This part hangs two hand pipettes, up to 2 N each (6 N briefly), upright in front of a shelf edge. Take as datum the middle of the line where the plane of the shelf's vertical front face meets a plane 0.5 mm above its flat top. A 0.5 mm adhesive strip fills that gap from 24 to 45.5 mm behind the datum, from 42 mm left to 41 mm right, its right rear corner cut to a wide curve. It tolerates only a light pull, so the part must tip about the shelf's edge, with the pipettes' axes about 17 mm ahead of it. Handles are 22 to 27 mm wide; an 18 mm wide finger hook bears 21 mm behind each axis and droops up to 10 mm. Lift-off may take 15 mm. Shelf thickness is unknown. It is wiped with detergent and ethanol. We need 10,000 a year; the maker's tools have no slides.

The hooks rest on two saddles with their crests 13 mm up, so even a hook whose tip reaches down to the 2.5 mm tab comes over the crest after 10.5 mm of lift. The handles lean on a rail 60 mm below the crests. The rail pushes with 2 × 21.2 / 60 = 0.71 N, so the saddle must fall rearwards at 20° or more; it reaches about 37°.

Polycarbonate is tough and takes adhesive well. The mould opens forward and 40° upward, which frees the saddles' backs, the windows and the tab's bevelled rear edge without a slide. Hump and uprights are cored from the shelf side to 2 mm walls, since solid they would sink.

Two pads, 0.5 mm high, run under the tab from the frame's back to 7 mm behind it. They put the tipping line on the shelf's edge. Without them, on a thin shelf, the strip would take the whole moment within its own 21.5 mm. The tab spreads wider than the frame and covers the strip.

The part in build123d (millimetres):

```python
"""Holder. A shell: the outer form and the hollow meet only in the frame's back and the tab's underside."""

from functools import cache
from math import radians, tan
from build123d import *

WALL = 2
DRAW = 40  # the mould opens forward and this steeply upward, so it needs no slide
DRAFT = 2
EDGE_R = 0.7  # the frame's outer edge and the tab's upper edge
RIM_R = 1  # crests of cheeks and divider
FOOT_R = 0.5  # hump to tab
CORE_R = 0.5  # inside corners and rib roots
FRAME_DROP = 60
SHIELD = [
    (2, -65, -35, [(18.5, 0), (33, 4), (35.5, 14)]),
    (-9, -51, -25, [(20, 5), (33.5, 8), (36.5, 16)]),
    (-20, -33, -12, [(26.5, 3.5), (35.5, 8.5), (37, 23)]),
    (-23.5, -11, 0, [(30, 1.5), (34.5, 8), (40, 27)]),
    (-18.5, 11.5, 35, [(34, -1), (36.5, 3.5), (40.5, 29)]),
    (-3.5, 23, 65, [(33.5, -7), (33.5, -0.5), (42, 34)]),
    (9, 14.5, 90, [(26, -2), (31.5, -5), (41.5, 20)]),
    *[(y, z, 100, [(25, -3.5), (33, -3.5), (39.5, 13)]) for y, z in ((19, 6.5), (28, -0.5), (37, -7.5))],  # the hump's rear foot
]
CRADLE = [(2.5, -24), (3.5, -13), (4.5, -9.5), (11, -2.5), (21, 1), (30, -5.5), (32.5, -10.5), (39, -24)]
BROW = [(3.5, -23), (3.5, -12), (8, -3.5), (8.5, -3), (20.5, 1), (28, -2.5), (29, -3), (38.5, -23)]
SADDLE = [(3.5, -19), (4, -8), (8, -3), (8.5, -2.5), (18, 1), (27.5, -2.5), (28.5, -3), (32.5, -19)]
NAPE = [(2, -14), (3, -5), (5, -1), (8.5, 0), (13, 1), (26.5, -0.5), (29.5, -2.5), (31.5, -14)]
TAIL = [(3, -14), (4.5, -5), (6, -1.5), (9.5, 0.5), (17, 1), (25, 0), (27.5, -3), (30.5, -14)]
CRADLE_Y = -3.5
TROUGH = [
    (CRADLE_Y, -66, 0, CRADLE),
    (CRADLE_Y, -40, 0, CRADLE),
    (CRADLE_Y, -14, 0, BROW),
    (-5.5, 4, 10, BROW),
    (2, 14, 65, SADDLE),
    (8.5, 13, 115, NAPE),
    (24, 1.5, 125, TAIL),
    (42, -12.5, 125, TAIL),
]
WINDOW = [
    (17, -43.5), (24.5, -42), (27.5, -39), (28, -32), (28, -14), (28, -7), (28, -3.5), (24.5, -2.5),
    (15, -0.5), (8, -0.5), (5.3, -2), (5.3, -6), (5.3, -14), (5.5, -33), (5.5, -41), (9, -44),
]
WINDOW_DEPTH = 20
WINDOW_R = 0.5
HEAD_Z = -10  # above this, the window's wall climbs to the front
HEAD_SLOPE = DRAW + 1
WINDOW_BEVEL = 1  # all along the window's back edge; it ends the head in a blunt land
TAB_T = 2.5
TAB_FRONT = -WINDOW_BEVEL  # where the mould parts round the frame
CHEEK_X = 38.3  # where its sides run into the cheeks
TAB_SIDE = [(-CHEEK_X, TAB_FRONT), (-42, 8), (-43, 17), (-43, 28), (-42, 38.5)]
TAB_REAR = [TAB_SIDE[-1], (-24, 42), (2, 44.5), (22, 42.5), (35, 35), (42, 23), (42, 11), (CHEEK_X, TAB_FRONT)]
TAB_SPREAD = 1.01
TAB_LAND = 0.5  # height of the tab's widest line, where the mould parts
CREASE = [(-26, -0.2), (-33, 0.2), (-40, 0.2), (-47, 0.2), (-54, 0.2), (-61, -0.1)]
CREASE_R = 0.8
RIB_X = (11.5, 22)  # two ribs under each saddle
RIB_Z, RIB_T = 9.5, 1.1  # their free edge
RIB_L, RIB_H = 30, 5  # the saddle's wall trims them
RIB_TAPER = 1.6  # 1 degree of draft along the draw
STRIP_T = 0.5
PAD = [(37, TAB_FRONT), (38, TAB_FRONT), (40, 7), (38, 7)]


def guided(points):
    spans = len(points) - 3
    return Edge.make_bspline(points, [0] * 3 + list(range(spans + 1)) + [spans] * 3, 3)


def shifted(guide, by):
    """The guide points, moved to the left of their way."""
    legs = [(b - a).normalized().rotate(Axis.Z, 90) for a, b in zip(guide, guide[1:])]
    return [point + (a + b) * by / (1 + a.dot(b)) for point, a, b in zip(guide, legs[:1] + legs, legs + legs[-1:])]


def blended(rows):
    """Twice as many rows, with the corners between them eased."""
    out = [rows[0]]
    for a, b, c in zip(rows, rows[1:], rows[2:] + [None]):
        out.append([(p + q) / 2 for p, q in zip(a, b)])
        out.append([(p + 6 * q + r) / 8 for p, q, r in zip(a, b, c)] if c else b)
    return out


def lofted(rows, inset=0):
    """A smooth solid through tilted arches; inset moves its skin towards the shelf."""
    rows = [[Vector(0, y, z), tilt, *map(Vector, guide)] for y, z, tilt, guide in rows]
    sections = []
    for crown, tilt, *guide in blended(blended(rows)):
        arch = guided(shifted(guide, inset))
        sections.append(Pos(crown) * Rot(X=-tilt) * Wire([arch, Edge.make_line(arch @ 1, arch @ 0)]))
    return Solid.make_loft(sections)


def shield(inset=0):
    return lofted([(*place, [(-x, d) for x, d in half[::-1]] + [(0, 0)] + half) for *place, half in SHIELD], inset)


def pair(shape):
    return [shape, shape.mirror(Plane.YZ)]


def shelf_side(top=0):
    """All that lies behind the frame and under the tab."""
    return Solid.make_box(400, 200, 200, Plane((-200, 0, top - 200)))


def window(wall=0):
    """Ahead of the bevel, sides and sill widen by the draft and the head climbs along the draw."""
    ring = [Vector(point) for point in WINDOW[-1:] + WINDOW + WINDOW[:1]]
    sections = []
    for y in (0, -WINDOW_DEPTH) if wall else (WINDOW_BEVEL / 2, -WINDOW_BEVEL, -WINDOW_DEPTH):
        ahead = -WINDOW_BEVEL - y
        wider = max(wall + ahead * tan(radians(DRAFT)), -ahead)
        climb = (wall / 2 + ahead) * tan(radians(HEAD_SLOPE))
        guide = [(p.X, y, p.Y + climb * (p.Y > HEAD_Z)) for p in shifted(ring, -wider)[1:-1]]
        sections.append(Wire([Edge.make_bspline(guide, range(len(guide) + 1), 3, periodic=True)]))
    return Solid.make_loft(sections, ruled=True)


def tab():
    """Widest at its land; above that, the rear edge is bevelled along the draw."""
    bevel = (TAB_T - TAB_LAND) / tan(radians(DRAW - DRAFT))
    with BuildPart() as plate:
        for z, wide, back in ((0, 1, bevel - TAB_LAND / 2), (TAB_LAND, TAB_SPREAD, bevel), (TAB_T, 1, 0)):
            side, rear = ([(x * wide, y + back * min((y - TAB_FRONT) / TAB_SIDE[-1][1], 1)) for x, y in line] for line in (TAB_SIDE, TAB_REAR))
            with BuildSketch(Plane.XY.offset(z)) as outline:
                with BuildLine():
                    Spline(side)
                    Spline(rear)
                    Line(rear[-1], side[0])
                make_face()
                fillet(outline.vertices().sort_by(Axis.Y)[-1], RIM_R)
        loft(ruled=True)
        fillet(plate.faces().sort_by(Axis.Z)[-1].edges().sort_by(Axis.Y)[1:], EDGE_R)
    return plate.part


def crease(skin):
    line = []
    for z, depth in CREASE:
        point, normal = skin.find_intersection_points(Axis((0, -FRAME_DROP, z), (0, 1, 0)))[0]
        line.append(point + normal * (CREASE_R - depth))
    path = Edge.make_spline(line)
    return Solid.sweep(Wire.make_circle(CREASE_R, Plane(path @ 0, (1, 0, 0), path % 0)), path)


@cache
def outer_form():
    skin = shield()
    with BuildPart() as form:
        add(skin)
        add([shelf_side(WALL / 2), *pair(lofted(TROUGH))], mode=Mode.SUBTRACT)
        fillet(form.edges().sort_by(SortBy.LENGTH)[-2:], RIM_R)
        fillet(form.edges().sort_by(Axis.Z)[0], EDGE_R)
        add(tab())
        tab_top = form.faces().filter_by(Plane.XY).sort_by(Axis.Z)[-1]
        fillet([edge for edge in form.edges(Select.NEW) if edge in tab_top.edges() and edge.center().Y > WALL], FOOT_R)
        add(pair(window()), mode=Mode.SUBTRACT)
        fillet(form.edges(Select.NEW).sort_by(SortBy.LENGTH)[-2:], WINDOW_R)
        add(crease(skin), mode=Mode.SUBTRACT)
        with BuildSketch():
            Polygon(PAD, align=None)
            mirror(about=Plane.YZ)
        extrude(amount=-STRIP_T, taper=DRAFT)
    return form.part


@cache
def hollow():
    # Hump, uprights and rail are cored out from the shelf's side
    with BuildPart() as room:
        add(shield(WALL))
        add([Pos(Y=WALL / 4) * shelf_side(-WALL / 2), *pair(lofted(TROUGH, WALL))], mode=Mode.SUBTRACT)
        add(pair(window(WALL)), mode=Mode.SUBTRACT)
        with BuildSketch(Plane.XY.offset(RIB_Z)):
            with Locations([(side * x, 0) for x in RIB_X for side in (-1, 1)]):
                Rectangle(RIB_T, RIB_L)
        extrude(amount=RIB_H, taper=-RIB_TAPER, mode=Mode.SUBTRACT)
        corners = room.edges().filter_by(Plane.XY, reverse=True)
        fillet([edge for edge in corners if edge.center().Y < -CORE_R / 2 or edge.center().Z > WALL], CORE_R)
    return room.part


def faces_shelf(face):
    centre, normal = face.center(), face.normal_at()
    return abs(centre.Y * centre.Z) < 1e-4 and normal.Y > normal.Z


form, room = outer_form().faces(), (hollow() - shelf_side()).faces()
seats, mouths = (faces.filter_by(GeomType.PLANE).filter_by(faces_shelf) for faces in (form, room))
with BuildPart() as holder:
    add(Solid(Shell([*(form - seats), *(room - mouths), *(Sketch(seats) - mouths).faces()])))

result = holder.part
```
